Ten wedges make the lowest wall course of a round electric furnace, and this is the plain one, used nine times, or 360 a year. Measured from the furnace's axis, the flat hot face lies at 665 mm and a felt backing at 925 mm; the joints lie 18° either side of the middle, each holding a 20 mm fibre blanket pressed to half, to follow the blocks as they shrink, and at each joint a stiffener 20 mm thick reaches 50 mm inward from the 945 mm shell. The block stands on the floor boards, threaded on an upright 10 mm rod at 850 mm, and the next course begins 260 mm higher; it carries about 70 kg of lining, with some 700 °C inside and a shell that must stay below 60 °C in a 25 °C hall.

Heat sets the material. Ceramic fibre board stands the 700 °C face and is light, and its load is small: 690 N on 0.12 m² is 6 kPa.

The block is 260 mm deep from hot face to back. With the felt behind it I estimate a loss of 240 W/m², which at 10 W/m² K puts the shell 24 K above the hall, at about 49 °C. That is still to be tested.

Each side stands back 5 mm from the joint, so two neighbours leave the 10 mm that presses the blanket to half. The hot face is thus 422 mm wide. A plain wedge would run into the stiffeners, so from 846 mm outward the block narrows from 539 to 516 mm. That leaves at least 7 mm round each stiffener for the blanket, the least being at its inner edge.

The back is rounded to 925 mm to bear evenly on the felt. A 10 mm hole takes the rod, which keeps the stack from leaning inward. The wedge is band-sawn from boards joined with refractory cement into a block 260 mm high, two cuts meeting in each sharp inner corner; a router would round those corners, and its cutter does not reach so deep.

The model, in build123d:

```python
"""Foot block."""

from math import cos, radians, tan
from build123d import *

SHELL_R = 950
SHELL_T = 5
INSIDE_R = SHELL_R - SHELL_T
SECTORS, HOT_R, TIE_R, TIE_D = 10, 665, 850, 10
SECTOR = 360 / SECTORS
FOOT_COURSE_H = 260
FELT_T = 20
COLD_R = INSIDE_R - FELT_T
REBATE_R = 846
REBATE_V = 258
JOINT_GAP = 10  # between blocks, for a blanket of twice that thickness
STANDING = (Align.CENTER, Align.CENTER, Align.MIN)


def boss(d, z0, z1, *places, mode=Mode.ADD):
    with Locations(*[place * Pos(0, 0, z0) for place in places or [Location()]]):
        Cylinder(d / 2, z1 - z0, align=STANDING, mode=mode)


def bore(d, z0, z1, *places):
    boss(d, z0, z1, *places, mode=Mode.SUBTRACT)


def wedge_side(face, gap):
    """One side of a wedge, from the hot face round the rebate; it stands back from the joint by half the gap."""
    slope, back = tan(radians(SECTOR / 2)), gap / 2 / cos(radians(SECTOR / 2))
    return [(face, face * slope - back), (REBATE_R, REBATE_R * slope - back), (REBATE_R, REBATE_V), (SHELL_R, REBATE_V)]


face = HOT_R
height = FOOT_COURSE_H
corner = 0
gap = JOINT_GAP

half = wedge_side(face, gap)
with BuildPart() as part:
    with BuildSketch() as outline:
        Polygon(*[(r, -v) for r, v in half], *[(r, v) for r, v in reversed(half) if v], align=None)
        with Locations(Rot(0, 0, 90)):
            Circle(COLD_R, mode=Mode.INTERSECT)
        if corner:
            fillet([vertex for vertex in outline.vertices() if abs(vertex.X - REBATE_R) + abs(abs(vertex.Y) - REBATE_V) < 0.01], corner)
    extrude(amount=height)
    bore(TIE_D, 0, height, Pos(TIE_R, 0))

result = part.part
```
